A toothed belt turns the forearm of a welding robot, in an open case at the back of its elbow. This part closes the case. Seen from the forearm's axis, the case's rim follows a circle of radius 83 round that axis and one of 66 round a point 125 mm to the side, joined by straight lines. Six M4 threads lie at (-13.4, ±75.8), (-77, 0), (140.5, ±58) and (185, 0). Pulleys and motor shaft end at least 2 mm below the rim. A plastic cable tube, 55 mm outside, comes through on the axis, stands 6 mm out and turns ±150° at up to 294° a second; its free end needs guiding. Spatter and dust; 60 a year; weight on the arm counts.

Nothing inside stands above the rim, so a flat plate closes the case and no drawn or cast shape is needed. It follows the rim's outline, 274 x 166 mm, and is held by six M4 screws in 4.5 mm holes.

The plate also has to guide the turning tube. Its hole is 55.4 mm, which leaves 0.2 all round: close enough to steady the tube's end and to keep most dust off the belt. The screw holes let the plate shift by 0.25, more than this gap, so it is centred on the tube before the screws are tightened. The rubbing speed is only 0.14 m/s, so plastic on the plate's edge needs no bearing.

Aluminium 6061, 3 mm thick, weighs a third of steel, and the arm has to carry it. That thickness stays flat between the screws and gives the tube a broader edge to run on than thin sheet. The plate is laser-cut in one go and powder-coated, with the tube's hole masked: a coat can be 0.1 thick, and a tube 40 degrees warmer grows by another 0.1 all round against the plate, which together would use up the gap.

The part in OpenSCAD (millimetres):

```openscad
// J4 cover. The forearm's axis is at x = 0, y = 200; x runs to the side, toward the rim's smaller circle.

$fn = 192;

CLEAR_4 = 4.5;
ELBOW_RISE = 200;
BARREL_D = 166;
J4_MOTOR_Y = 125;
BELT_CASE_R = 66;
J4_COVER_T = 3;
LINER = [55, 50, 84, 4];

function polar(r, angle, at = [0, 0]) = at + r * [cos(angle), sin(angle)];

module discs(d, points = [[0, 0]]) {
    for (p = points)
        translate(p)
            circle(d = d);
}

J4_AT = [0, ELBOW_RISE];
J4_MOTOR_AT = [J4_MOTOR_Y, ELBOW_RISE];
BELT_RIM = 12;
J4_COVER_SCREWS = [
    for (a = [100, 180, 260]) polar(BARREL_D / 2 - BELT_RIM / 2, a, J4_AT),
    for (a = [-75, 0, 75]) polar(BELT_CASE_R - BELT_RIM / 2, a, J4_MOTOR_AT)
];

module belt_case() {
    hull() {
        discs(BARREL_D, [J4_AT]);
        discs(2 * BELT_CASE_R, [J4_MOTOR_AT]);
    }
}

module cover() {
    linear_extrude(J4_COVER_T)
        difference() {
            belt_case();
            discs(LINER[0] + 0.4, [J4_AT]);
            discs(CLEAR_4, J4_COVER_SCREWS);
        }
}

cover();
```
